An electricity meter has two rows of screw terminals, and one design, turned half round for the second row, must hold up to seven poles at 9 mm pitch; that makes 80,000 a year. In mm, with y from the screws toward the wires and z forward from the case floor, tapped cages of 6 x 6 x 14 start at z 0.95 and rise 4.2, below 6.4 round driver tubes that end at z 24.95. Conductors 1.5 thick come from -y at z 9.5 and end at y 3.9, 3.2 wide bars in the odd poles and 3.2 wide pressed-in tags in the even ones; a circuit board, to which the tags are soldered, has its back at z 20.3 and its edge at y -5.3; wires up to 4 mm² arrive at z 6, y 7.4, between 1.5 thick case partitions; screws get 0.5 N m and poles differ by 400 V.

The carrier keeps each cage from turning, guides the wire under its conductor and insulates the poles. Glass-filled, flame-retardant PBT is stiff and stands the heat of soldering the tags. The pole pattern is symmetrical, so one mould serves both rows.

Each pocket is 6.8 mm square just below its chamfered mouth. A 6 mm cage measures 8.5 mm across its corners and cannot turn; the walls take up to 0.5/0.006 = 83 N, and below the chamfers at least 2.2 mm stands between pockets. The clamping force runs through cage, screw, conductor and wire, not through the carrier.

Bar slots are 3.6 x 1.8 mm with a lead-in, for sliding. Tag slots are 3.1 mm wide, so the tags press in.

On the wire side a funnel narrows from 5.5 x 8 to 3.7 x 4.2 mm and opens right up to the conductor. Collars reach between the case's partitions. On the other side, ribs between the poles reach 2 mm under the board's edge, which holds the carrier down.

CAD program (FreeCAD, mm):

```python
"""Terminal carrier. Seven pockets; wires enter from +y, bars from -y; the main board keeps its ledge down.

Here z 0 is the back of the case, 7.5 behind the case floor.
"""

import math

import FreeCAD as App
import Part
from FreeCAD import Vector

WALL = 2
ROOT_R = 0.5
DRAFT = 0.5
PLAY = 0.2
RIB = 1.4
RAIL_FACE = 5.5
FLOOR = RAIL_FACE + WALL
BOARD_T = 1.6
ENTRY_R = 2.5
ENTRY_Z = 13.5
POCKETS = 7
POCKET_PITCH = 9
CARRIER_W, CARRIER_IN, CARRIER_OUT, CARRIER_TOP, BARRIER = 64.8, 5.7, 4.9, 33.8, 1.5
COLLAR = (7.3, 10)
COLLAR_Y = 7.4
MOUTH = (5.5, 8)
SLEEVE = (5, 6.2)
SLEEVE_Y = 5.2
BAR_W = 3.2
BAR_T = 1.5
BAR_Z = 17
BAR_OVER = 3.9
CAGE_W = 6
CAGE_L = 6
CAGE_FLOOR = 3.6
CAGE_R = 0.25
OPENING = 4.2
CAGE_Z = BAR_Z - BAR_T / 2 - OPENING - CAGE_FLOOR
THROAT, THROAT_Z = (BAR_W + 2 * CAGE_R, OPENING), BAR_Z - (BAR_T + OPENING) / 2 + PLAY
POCKET, BAR_SLOT, TAG_SLOT = (CAGE_W + 4 * PLAY, CAGE_L + 4 * PLAY), (BAR_W + 2 * PLAY, BAR_T + 0.3), (BAR_W - 0.1, BAR_T)
MAIN_Z = 29.4
MAIN_BACK = MAIN_Z - BOARD_T
CARRIER_LEDGE = MAIN_BACK - PLAY


def row(count, pitch=POCKET_PITCH):
    """The x positions of a centred row."""
    return [(i - (count - 1) / 2) * pitch for i in range(count)]


def drafted(width, height, length, taper):
    """A width (x) by height (z) rectangle at y = 0, run along +y and narrowed by the taper angle."""
    x, z = width / 2, height / 2
    inset = length * math.tan(math.radians(taper))
    return Part.makeWedge(-x, 0, -z, -z + inset, -x + inset, x, length, z, z - inset, x - inset)


def block(width, height, root, tip):
    """A rectangular boss or pocket, drafted from its root to its tip."""
    shape = drafted(width, height, abs(tip - root), DRAFT)
    shape.rotate(Vector(0, 0, 0), Vector(1, 0, 0), 90 if tip > root else -90)
    shape.translate(Vector(0, 0, root))
    return shape


def rounded_rectangle(width, height, radius, y, z):
    """A wire parallel to the XZ plane, centred on x = 0 and the given z."""
    a, b = width / 2 - radius, height / 2 - radius
    arcs = []
    for cx, cz, start in ((a, b, 0), (-a, b, 90), (-a, -b, 180), (a, -b, 270)):
        angles = [math.radians(start + turn) for turn in (0, 45, 90)]
        arcs.append([Vector(cx + radius * math.cos(t), y, z + cz + radius * math.sin(t)) for t in angles])
    edges = []
    for i, points in enumerate(arcs):
        edges.append(Part.Arc(*points).toShape())
        edges.append(Part.LineSegment(points[2], arcs[(i + 1) % 4][0]).toShape())
    return Part.Wire(edges)


def carrier_slots():
    """Bars slide into every other pocket through a lead-in; tags are pressed into those between."""
    length = CARRIER_IN + BAR_OVER + 0.1
    slots = []
    for size, count, depth, taper in ((BAR_SLOT, 4, length, DRAFT), ([side + 1 for side in BAR_SLOT], 4, 1, 30), (TAG_SLOT, 3, length, 0)):
        slot = drafted(*size, depth, taper)
        slots += [slot.translated(Vector(x, -CARRIER_IN, BAR_Z)) for x in row(count, 2 * POCKET_PITCH)]
    return slots


def funnel():
    """Takes the insulation of 4 mm2 wire, and leads its core through a throat that is open up to the bar."""
    sections = [
        rounded_rectangle(*size, radius, y, z)
        for y, z, size, radius in ((COLLAR_Y, ENTRY_Z, MOUTH, ENTRY_R), (SLEEVE_Y, THROAT_Z, SLEEVE, 2.2), (CAGE_L / 2 + 0.8, THROAT_Z, THROAT, ROOT_R))
    ]
    way = Part.makeLoft(sections, True, True)
    throat = Part.Face(sections[-1]).extrude(Vector(0, -1, 0))
    return way.fuse(throat)


slots, way = carrier_slots(), funnel()

carrier = block(CARRIER_W, CARRIER_IN + CARRIER_OUT, CARRIER_LEDGE, FLOOR)
carrier.translate(Vector(0, (CARRIER_OUT - CARRIER_IN) / 2, 0))
carrier = carrier.makeChamfer(ROOT_R, [e for e in carrier.Edges if e.CenterOfMass.z < FLOOR + 0.01])

upper = block(CARRIER_W - WALL, 2 * CARRIER_OUT, CARRIER_LEDGE, CARRIER_TOP)
rib = block(RIB, BARRIER + 5 * PLAY, CARRIER_LEDGE, FLOOR)
ribs = [rib.translated(Vector(x, -CARRIER_IN - BARRIER / 2 + 2 * PLAY, 0)) for x in row(POCKETS + 1)]
carrier = carrier.multiFuse([upper] + ribs).removeSplitter()

pocket = block(*POCKET, CARRIER_TOP, CAGE_Z)
carrier = carrier.cut([pocket.translated(Vector(x, 0, 0)) for x in row(POCKETS)])
# only the rims of the pockets, not the longer outer edges of the top
rims = [e for e in carrier.Edges if e.CenterOfMass.z > CARRIER_TOP - 0.01 and e.Length < POCKET[0] + 0.1]
carrier = carrier.makeChamfer(2 * PLAY, rims)

collar_l = COLLAR_Y - CARRIER_OUT + ROOT_R
spread = collar_l * math.tan(math.radians(DRAFT))
collar = Part.makeLoft(
    [
        rounded_rectangle(*COLLAR, ENTRY_R, COLLAR_Y, ENTRY_Z),
        rounded_rectangle(COLLAR[0] + 2 * spread, COLLAR[1] + 2 * spread, ENTRY_R + spread, COLLAR_Y - collar_l, ENTRY_Z),
    ],
    True,
    True,
)
carrier = carrier.multiFuse([collar.translated(Vector(x, 0, 0)) for x in row(POCKETS)]).removeSplitter()

carrier = carrier.cut([way.translated(Vector(x, 0, 0)) for x in row(POCKETS)])
carrier = carrier.cut(slots)

result = carrier.removeSplitter()
Part.show(result)
```
